This is the tread of a racing robot's driven wheel. It runs on smooth, dry indoor floors and has to grip well when the robot accelerates and corners.

It sits on a metal spool: seat 23 mm in diameter and 20 mm long, between two flanges of 26.5 mm. Fitted, it should roll on a diameter of 32 to 33 mm, and the flanges must never touch the floor. Each wheel carries up to 14 N and drives or brakes with up to 3 N. Users change worn ones by hand, without glue, and a set screw in the seat has to be reachable by pulling the tyre aside. We need 1,000 a year.

Grip on a smooth floor and fitting by hand both call for a soft, stretchy material, so the tyre is silicone of 30 Shore A. A plain sleeve is enough, since the spool's flanges already guide it.

The bore is 22 mm on a 23 mm seat, so the sleeve stays stretched by 4.5% and holds without glue. To go on, it stretches to 26.5 mm, about 20%, which soft silicone takes easily.

It is moulded 32 mm in diameter. The stretch brings that to about √(32² − 22² + 23²) = 32.7 mm when new, inside the range asked. The tread stands at least 2.75 mm proud of the flanges. A width of 19 mm leaves 1 mm between them, so the sleeve lies flat.

It is compression-moulded in a two-part mould that parts at an end face, which keeps flash off the tread.

CAD program (OpenSCAD, mm):

```openscad
// Tyre.

$fn = 96;

hub_d = 23;
tyre_d = 32;
tyre_w = 19;
tyre_bore = hub_d - 1;  // silicone of 30 Shore A, stretched on

eps = 0.01;

difference() {
    cylinder(d = tyre_d, h = tyre_w);
    translate([0, 0, -eps])
        cylinder(d = tyre_bore, h = tyre_w + 2 * eps);
}
```
